We need a removable cover for the service openings in the end plates of a battery-driven platform vehicle. Take the middle of the opening as datum.

- The opening is 300 mm wide and 320 mm high, in a flat 15 mm steel plate.
- The plate has four M8 threads at ±175.5 mm across and ±183.5 mm up and down.
- Other fittings start 197 mm to either side. The plate ends 233 mm above and 267 mm below.
- Most covers also carry a sign 325 x 225 mm, centred 76 mm above the datum, so that area must be flat.

It sees rain, splash and knocks from feet and pallets. It need not be watertight. One person takes it off for service. 60 a year.

The cover only has to close a hole, stay flat and take knocks, so it is a plain plate of S235, laser-cut with its holes in one pass, and then painted all over, as bare S235 would rust in the rain. A pressed rim would need a tool and would spoil the face for the sign.

At 385 x 415 mm it laps the opening by 42.5 mm at the sides and 47.5 mm above and below. That puts the screws fully on the end plate and leaves 4.5 mm to the fittings beside it.

The thickness is 4 mm. It spans the 300 mm opening without stiffeners, and the cover weighs 385 x 415 x 4 x 7.85e-6 = 5.0 kg, which one person can hold while starting the screws.

The four holes are 9 mm for M8, so they take up small errors in the threads' places. Corners of 20 mm radius keep clothes and hands from catching.

The model, in CadQuery:

```python
"""End cover."""

import cadquery as cq

COVER_W = 385
COVER_H = 415
COVER_T = 4
CLEAR = {3: 3.4, 5: 5.5, 6: 6.6, 8: 9, 10: 11, 12: 13.5, 16: 17.5}  # ISO 273 clearance holes


def corners(dx, dy, centre=(0, 0)):
    return [(centre[0] + sx * dx, centre[1] + sy * dy) for sx in (-1, 1) for sy in (-1, 1)]


COVER_SCREWS = corners(COVER_W / 2 - 17, COVER_H / 2 - 24)

result = (
    cq.Workplane("XY")
    .rect(COVER_W, COVER_H)
    .extrude(COVER_T)
    .edges("|Z")
    .fillet(20)
    .faces(">Z")
    .workplane(origin=(0, 0, COVER_T))
    .pushPoints(COVER_SCREWS)
    .hole(CLEAR[8])
)
```
